On the left rail of a folding cart, this mount carries a main wheel that folds inward by 90°. From its front face on the axis of the 22 mm rail, the wheel carrier's two knuckles span 39 to 107.7 mm back and turn on an 8 mm pin, parallel to the rail, 6 mm outboard and 21 mm down; with the wheel open, the carrier's flat top lies 35 mm below the axis. A hand lever turns on an 8 mm cross pin 10 mm back and 18 mm down, which also passes a hinge block's tongue, 29 mm wide and 19.5 mm deep, in the front mouth; the lever's 2.7 mm locking strut must end on a firm face about 35 mm back, 5 mm down and 18.5 mm inboard. A spring of 2.5 mm wire, coiled round the fold pin, swings the wheel in; its fixed leg meets the outer wall about 92 mm back and 18 mm down. The wheel brings 315 N upward, 33 mm outboard of the fold pin, or 385 N along it; crates rest on a level 14 mm above the axis.

The open wheel pushes its carrier up against the mount, so I let the outer wall's lower edge be the stop. It lies about 13.5 mm outboard of the pin and takes 315 × 33/13.5 = 770 N, or about 2 MPa along its length.

The body is a moulded sleeve in glass-filled nylon, 120 mm long with 3 mm walls. Two 4 mm bulkheads stand just outside the knuckles. They hold the rail in a 22.3 mm bore and the fold pin in 16 mm bosses, and the rear one takes the thrust along the pin. Between them the inner side is open below, so that the carrier can swing in.

The front mouth is hollow for the tongue. Its inner wall is 4.4 mm thick where it holds the lever's pin and the strut. The strut's recess ends square, so a knock on the lever can't cam it out. A slot in the outer wall seats the fold spring's leg.

The part in CadQuery (millimetres):

```python
"""Wheel mount L."""

import math
import cadquery as cq

DRAFT = 1.0  # moulded walls, degrees
CORE_DRAFT = 0.6  # ribs, bores and deep cores
LEAD_IN = 0.5  # at the mouths of seats and sockets
PIN_SEAT = 8.1
SIDE_PLAY = 0.2
SPOT_D = 15  # flat seat under a pin's head
WHEEL_PIN = 52
FOLD_PIN = 97
RAIL_X = 160
RAIL_Z = 175
RAIL_D = 22
RAIL_BORE = 22.3  # the mount slides on the rail
RAIL_BORE_Z = (RAIL_BORE - RAIL_D) / 2  # the wheel pushes the mount up, so the rail lies in the bottom of the bore
DECK_Z = 189
MOUNT_Y, MOUNT_LENGTH, MOUNT_IN, MOUNT_OUT, MOUNT_WALL = 64, 120, -22, 21, 3
MOUNT_SKIRT, MOUNT_FLOOR, MOUNT_SILL, MOUNT_EDGE_R = -35, -26, -3.5, 16
BULKHEADS, BULKHEAD_T, MOUNT_PIN_FROM = (34.5, 108), 4, 22
MOUNT_WINDOW = [(MOUNT_IN - 2, 39), (2, 48), (2, 86), (MOUNT_IN - 2, 97)]
MOUNT_GROOVES_Y = (6, 11, 16)
MOUNT_SLOTS = [(42, 46, -19, -11), (77, 94, -20, -16)]  # the rear one takes the fold spring's leg
MOUNT_CHEEK = 4.4  # the inner wall where it holds the lever's pin and catch
FOLD_X = 166
FOLD_Z = 154
KNUCKLE_R = 8
LEVER_Y, LEVER_Z, LEVER_SWING = 74, 157, 70
LEVER_UNDER = 17.4
LEVER_TOP = 32
LEVER_MID = (LEVER_UNDER + LEVER_TOP) / 2
LEVER_X = 136.8
CATCH_ROOT, CATCH_TIP, CATCH_OUT, CATCH_T, CATCH_PLAY = 41, -3, 141.5, 2.7, 0.6


def level(z):
    """Workplane (x, y) at a height."""
    return cq.Workplane("XY", origin=(0, 0, z))


def side(x):
    """Workplane (y, z); heights run along +x."""
    return cq.Workplane("YZ", origin=(x, 0, 0))


def front(y):
    """Workplane (x, z); heights run along -y."""
    return cq.Workplane("XZ", origin=(0, y, 0))


def rect(plane, u0, u1, v0, v1):
    """A rectangle between two corners, drawn on a workplane."""
    return plane.moveTo((u0 + u1) / 2, (v0 + v1) / 2).rect(u1 - u0, v1 - v0)


def mount_body(wall=0.0, y0=0, y1=MOUNT_LENGTH):
    """The outside of the wheel mount, or with a wall the room between its bulkheads."""
    return (
        rect(level(MOUNT_SKIRT), MOUNT_IN + wall, MOUNT_OUT - wall, y0, y1)
        .extrude(DECK_Z - RAIL_Z - MOUNT_SKIRT - wall, taper=CORE_DRAFT)
        .faces(">Z").edges(">X").fillet(MOUNT_EDGE_R - wall)
        .faces(">Z").edges("<X").fillet(5 - wall)
    )


STOWED_CATCH = LEVER_Z + LEVER_MID - RAIL_Z  # the folded lever's catch rests here, on a bevel in the mount's edge
CATCH_LEAN = math.degrees(math.atan2(CATCH_OUT - LEVER_X, CATCH_ROOT - CATCH_TIP))
CATCH_RECESS = CATCH_OUT + SIDE_PLAY


def mouth_profile(bottom_left, top_left, radius):
    """Section (x, z) of a hollow end, with the radius in its top inner corner."""
    top, lean = RAIL_BORE_Z + RAIL_BORE / 2 + 0.5, 0.5
    right, bottom = MOUNT_OUT - MOUNT_WALL, MOUNT_SKIRT - 2
    points = [(right, bottom), (right - lean, top), (top_left, top), (bottom_left, bottom)]
    return (
        cq.Sketch()
        .polygon(points + points[:1])
        .vertices(">Y").vertices(">X").fillet(MOUNT_EDGE_R - MOUNT_WALL)
        .reset()
        .vertices(">Y").vertices("<X").fillet(radius)
        .reset()
    )


def mount_mouths():
    """The hollow ends of the wheel mount, in front of and behind the bulkheads."""
    rebate, cheek = CATCH_RECESS - RAIL_X + MOUNT_WALL, MOUNT_IN + MOUNT_CHEEK
    run, rise = rebate - cheek, 2.5
    fore = front(0).placeSketch(mouth_profile(rebate, rebate, 1)).extrude(-BULKHEADS[0], taper=CORE_DRAFT)
    # below the catch's bevel the room widens to the cheek
    below = (
        front(0)
        .polyline([(cheek, MOUNT_SKIRT - 2), (0, MOUNT_SKIRT - 2), (0, STOWED_CATCH + rise),
                   (rebate + run, STOWED_CATCH + rise), (cheek, STOWED_CATCH - rise)])
        .close()
        .extrude(-BULKHEADS[0], taper=CORE_DRAFT)
    )
    inner = MOUNT_IN + MOUNT_WALL
    aft = (
        front(MOUNT_LENGTH)
        .placeSketch(mouth_profile(inner, inner + 0.5, 2))
        .extrude(MOUNT_LENGTH - BULKHEADS[1] - BULKHEAD_T, taper=CORE_DRAFT)
    )
    return [fore, below, aft]


def mount_slots():
    slots = []
    for y0, y1, z0, z1 in MOUNT_SLOTS:
        profile = (
            cq.Sketch()
            .push([((y0 + y1) / 2, (z0 + z1) / 2)])
            .rect(y1 - y0, z1 - z0)
            .reset()
            .vertices().fillet(1.5)
            .reset()
        )
        slots.append(side(MOUNT_OUT + 1).placeSketch(profile).extrude(-MOUNT_WALL - 3, taper=2))
    return slots


def rail_lead_in(y):
    """The chamfer at the mouth of a rail's bore, in a face that looks forward."""
    r = RAIL_BORE / 2
    cone = cq.Solid.makeCone(r + 2 * LEAD_IN, r - LEAD_IN, 3 * LEAD_IN, cq.Vector(0, y, RAIL_BORE_Z), cq.Vector(0, 1, 0))
    return cq.Workplane(obj=cone).intersect(level(RAIL_D / 2).rect(100, 100).extrude(-50))


def catch_rooms():
    """The square-ended recess that the lever's catch locks in, and the bevelled rebate that it rests in when folded."""
    keeper = (
        rect(side(CATCH_RECESS), CATCH_TIP - CATCH_PLAY, CATCH_ROOT, LEVER_MID - 0.6, LEVER_TOP + 4)
        .extrude(-2 * CATCH_T)
        .rotate((0, 0, 0), (1, 0, 0), -LEVER_SWING)
        .translate((-RAIL_X, LEVER_Y - MOUNT_Y, LEVER_Z - RAIL_Z))
    )
    bevel = (
        front(-2)
        .polyline([(8, 8), (8, 10), (-5, 10), (-5, -5)])
        .close()
        .extrude(CATCH_TIP - CATCH_ROOT)
        .rotate((0, 0, 0), (0, 0, 1), CATCH_LEAN)
        .translate((CATCH_OUT - RAIL_X, LEVER_Y - MOUNT_Y + CATCH_TIP, STOWED_CATCH))
        .intersect(side(CATCH_RECESS - RAIL_X).rect(200, 200).extrude(-50))
    )
    return [keeper, bevel]


def make_wheel_mount_r():
    """Sleeve on the rail that carries a main wheel's fold pin; its skirt takes the floor load."""
    fold, lever = (FOLD_X - RAIL_X, FOLD_Z - RAIL_Z), (LEVER_Y - MOUNT_Y, LEVER_Z - RAIL_Z)
    first, last, skirt = BULKHEADS[0] + BULKHEAD_T, BULKHEADS[1], MOUNT_OUT - MOUNT_WALL

    mount = mount_body()
    for room in [mount_body(MOUNT_WALL, first, last), *mount_mouths()]:
        mount = mount.cut(room)

    under = [(MOUNT_IN - 1, MOUNT_SKIRT - 1), (skirt, MOUNT_SKIRT - 1), (skirt - 1, MOUNT_FLOOR - 3.5), (0, MOUNT_FLOOR - 3.5),
             (-5, MOUNT_FLOOR), (MOUNT_IN - 1, MOUNT_FLOOR)]
    window = cq.Sketch().polygon(MOUNT_WINDOW + MOUNT_WINDOW[:1]).vertices(">X").fillet(3).reset()
    mount = (
        mount
        .cut(front(-1).polyline(under).close().extrude(-MOUNT_LENGTH - 2))
        .cut(rect(level(MOUNT_SKIRT), MOUNT_IN - 2, MOUNT_IN + 6, first, last).extrude(MOUNT_SILL - MOUNT_SKIRT, taper=CORE_DRAFT))
        .cut(level(MOUNT_SILL).placeSketch(window).extrude(RAIL_D, taper=DRAFT))
    )

    mount = (
        mount
        .union(front(BULKHEADS[0] + 1).moveTo(*fold).circle(KNUCKLE_R)
               .extrude(BULKHEADS[0] + 1 - MOUNT_PIN_FROM, taper=DRAFT))
        .union(front(last + BULKHEAD_T - 1).moveTo(*fold).circle(KNUCKLE_R)
               .extrude(last + BULKHEAD_T - 1 - MOUNT_PIN_FROM - FOLD_PIN, taper=DRAFT))
        .union(side(MOUNT_OUT - 1).moveTo(*lever).circle(SPOT_D / 2).extrude(1))
        .union(side(MOUNT_IN + 1).moveTo(*lever).circle(SPOT_D / 2).extrude(-1))
    )

    for y in MOUNT_GROOVES_Y:
        mount = mount.cut(rect(level(DECK_Z - RAIL_Z), MOUNT_IN + 6, 3, y - 1, y + 1).extrude(-0.6))
    for room in [*mount_slots(), *catch_rooms(), rail_lead_in(BULKHEADS[0])]:
        mount = mount.cut(room)

    return (
        mount
        .cut(front(-1).moveTo(0, RAIL_BORE_Z).circle(RAIL_BORE / 2).extrude(-MOUNT_LENGTH - 2))
        .cut(front(-1).moveTo(*fold).circle(PIN_SEAT / 2).extrude(-MOUNT_LENGTH - 2))
        .cut(side(MOUNT_OUT).moveTo(*lever).circle(PIN_SEAT / 2).extrude(-WHEEL_PIN))
    )


part = make_wheel_mount_r()

result = part.mirror("YZ")
```
